This shaft drives the propeller of an underwater vehicle: up to 1.2 N m at 2,200 rpm, 18 N of thrust ahead, less astern, and sea pressure to 50 m on its end.

Distances run aft from the fore face of the shaft housing's flange.

- Coupling: 8 mm bore, one set screw, from +14 to +28.
- Two 608 bearings: +35 to +42, the housing's step ahead of it, and +72.75 to +79.75, a cap behind it.
- Two spring-loaded lip seals for 8 mm: between +90 and +108, packed with grease.
- Propeller sleeve: +186 to +212.5, bore 8.03, with an inner cone that narrows to 6.6 mm between +203.9 and +206.1, and a slot for a 3 mm cross pin at +190.
- Behind it: a washer, an M6 locknut and a spinner threaded M6 from +222 to +236.

The propeller's weight, about 0.1 kg with water, sits near +198. 20 a year.

Sea water calls for 316 stainless, but 316 is soft under spring-loaded lips. So the seals' track, from +87 to +112, is ground under size, hard-chromed 0.05 mm thick and ground flush with the rest at 7.98 mm.

The bearings slide over that diameter to seats of 8.008 mm, where they press on. Between them the shaft is 11.5 mm thick, and its two shoulders pass thrust to the fore bearing ahead and to the aft one astern.

The overhang to the propeller is about 122 mm. An 8 mm shaft gives roughly 59 N/mm there, so with 0.1 kg it would whirl near 7,000 rpm, far above 2,200.

At the aft end a 3 mm long taper seats the sleeve, and M6 takes nut and spinner. The cross pin only carries torque: 1.2 N m is about 18 MPa at its hole. A 15 mm flat at the fore end meets the coupling's screw.

It is turned in short stretches close to the collet, because it is 220 mm long and slender.

CAD program (CadQuery, mm):

```python
"""Propeller shaft. z runs aft from its fore end, which is at +14 in the brief; stations run aft from the vehicle's nose tip, and NECK_START is the brief's datum."""

import cadquery as cq

TAIL_STATION = 1030
SHAFT_D = 8
MOTOR_FLAT = 3.5
LIP_END = -55
PAD_T = 7
POD_START = TAIL_STATION - LIP_END + PAD_T
CAN_LENGTH = 164
NECK_START = POD_START + CAN_LENGTH
NECK_LENGTH = 84
BEARING_W = 7
FORE_BEARING = 35
END_PLAY = 0.25
CAP_PILOT = 4
AFT_BEARING = NECK_LENGTH - CAP_PILOT - END_PLAY - BEARING_W
SHAFT_START, SHAFT_MIDDLE_R, SHAFT_FLAT, SHAFT_PLAIN, SHAFT_END = NECK_START + 14, 5.75, 15, 1463, 1490
SHAFT_R, SEAT_R, SEAT_LENGTH = 3.99, 4.004, BEARING_W + 0.5  # ground last of all, chrome included: the bearings slide up to their seats, which are m5
THREAD_R, SHAFT_TAPER = 3, 3  # the taper leads the seals on, and is the seat against which the nut draws the propeller's sleeve
SHAFT_SHOULDERS = (NECK_START + FORE_BEARING + BEARING_W - SHAFT_START, NECK_START + AFT_BEARING - SHAFT_START)
SLEEVE_START = 1442
DRIVE_PIN_HOLE = 3.03
DRIVE_PIN_STATION = SLEEVE_START + 4

SHAFT_LENGTH, SHAFT_THREAD_START = SHAFT_END - SHAFT_START, SHAFT_PLAIN - SHAFT_START
SHAFT_SEATS = (SHAFT_SHOULDERS[0] - SEAT_LENGTH, SHAFT_SHOULDERS[1] + SEAT_LENGTH)
SHAFT_FORE = [(SHAFT_R - 0.5, 0), (SHAFT_R, 0.5), (SHAFT_R, SHAFT_SEATS[0]), (SEAT_R, SHAFT_SEATS[0]), (SEAT_R, SHAFT_SHOULDERS[0]), (SHAFT_MIDDLE_R, SHAFT_SHOULDERS[0])]
SHAFT_AFT = [(2.3, SHAFT_LENGTH), (THREAD_R, SHAFT_LENGTH - 0.7), (THREAD_R, SHAFT_THREAD_START), (SHAFT_R, SHAFT_THREAD_START - SHAFT_TAPER), (SHAFT_R, SHAFT_SEATS[1]), (SEAT_R, SHAFT_SEATS[1]), (SEAT_R, SHAFT_SHOULDERS[1]), (SHAFT_MIDDLE_R, SHAFT_SHOULDERS[1])]
DRIVE_PIN_Z = DRIVE_PIN_STATION - SHAFT_START

shaft = (
    cq.Workplane("XZ")
    .polyline([(0, 0), *SHAFT_FORE, *SHAFT_AFT[::-1], (0, SHAFT_LENGTH)])
    .close()
    .revolve(360, (0, 0), (0, 1))
)
motor_flat = cq.Workplane("XY", origin=(0, MOTOR_FLAT, 0)).box(SHAFT_D, SHAFT_D, SHAFT_FLAT, centered=(True, False, False))
drive_pin_hole = cq.Workplane("YZ", origin=(0, 0, DRIVE_PIN_Z)).circle(DRIVE_PIN_HOLE / 2).extrude(SHAFT_D, both=True)

result = shaft.cut(motor_flat).cut(drive_pin_hole)
```
